Power and sealing air enter a router spindle through this part, which closes its upper end. The spindle's head is a tube 54 mm outside and 40 mm inside. From its axis, four M3 screws run down through it at 23 mm radius, on the diagonals. The part carries an M23 flange connector with a 25 mm square flange, a 17.8 mm neck reaching 8 mm down, and M2.5 screws on a 19.8 mm square. It also takes an M5 air fitting with a 9 mm sealing washer. Air arrives at up to 0.8 bar and has to be throttled here by an opening of 2 mm. We make 150 spindles a year.

Connector and air fitting share a 54 mm disc, so their places come first. The connector moves 4.3 mm off the axis, and the air port sits 15 mm off it on the other side. That leaves 2.3 mm between flange and washer, and both still open into the 40 mm chamber.

The disc is 8 mm thick, with a 2 mm pilot of 39.96 mm that centres it in the head. The M2.5 threads are blind and lie over the pilot, where there is 10 mm of metal, so no air leaks past them. The M5 port is 5 mm deep and a 2 mm bore through its floor meters the air.

Full pressure would lift the cap with 0.08 × 1,257 = 100 N, or 25 N a screw. Their heads sit in 3.2 mm counterbores. A small notch marks the rim. It is turned from stainless 303 bar, then drilled and tapped on the mill.

CAD program (CadQuery, mm):

```python
"""Spindle cap."""

import math
import cadquery as cq

PITCH = {2.5: 0.45, 3: 0.5, 4: 0.7, 5: 0.8, 6: 1.0}
CLEAR = {3: 3.4, 4: 4.5, 5: 5.5, 6: 6.6}
COUNTERBORE = {3: 6, 4: 8, 5: 9.5, 6: 11}
BODY_D = 54
CAP_T = 8
CHAMBER_D = 40
AIR_PORT_L, METER_D = 5, 2  # a bore in the floor of the port meters the sealing air
CAP_BOLT_R = 23
CONNECTOR_Y = -4.3
CONNECTOR_GRID = 19.8
AIR_Y = 15


def polar(r, angle):
    return r * math.cos(math.radians(angle)), r * math.sin(math.radians(angle))


def tapped(part, d, depth, at):
    """Cuts blind tapped holes, each with its deeper pilot drill."""
    pitch = PITCH[d]
    return part.pushPoints(at).hole(d, depth).pushPoints(at).hole(d - pitch, depth + 2 * pitch)


CAP_PILOT, CAP_SINK, CAP_NOTCH_ANGLE = 2, 3.2, -78
CONNECTOR_SCREWS = [(i * CONNECTOR_GRID / 2, j * CONNECTOR_GRID / 2) for i in (-1, 1) for j in (-1, 1)]

spigot = (
    cq.Workplane("XY")
    .circle((CHAMBER_D - 0.04) / 2)
    .extrude(-CAP_PILOT)
    .faces("<Z").edges().chamfer(0.4)
)
cap = (
    cq.Workplane("XY")
    .circle(BODY_D / 2)
    .extrude(CAP_T)
    .faces("<Z").edges().chamfer(0.4)
    .faces(">Z").edges().chamfer(0.5)
    .union(spigot)
)

# screws
cap = (
    cap.faces(">Z").workplane(origin=(0, 0, 0))
    .polarArray(CAP_BOLT_R, 45, 360, 4)
    .cboreHole(CLEAR[3], COUNTERBORE[3], CAP_SINK)
)

# connector
cap = cap.pushPoints([(0, CONNECTOR_Y)]).hole(18)
cap = tapped(cap, 2.5, 6.5, [(x, y + CONNECTOR_Y) for x, y in CONNECTOR_SCREWS])

# sealing air and metering bore
cap = tapped(cap, 5, AIR_PORT_L, [(0, AIR_Y)])
cap = cap.pushPoints([(0, AIR_Y)]).hole(METER_D)

# index notch
cap = cap.pushPoints([polar(BODY_D / 2 - 0.5, CAP_NOTCH_ANGLE)]).hole(3, 2.5)

result = cap
```
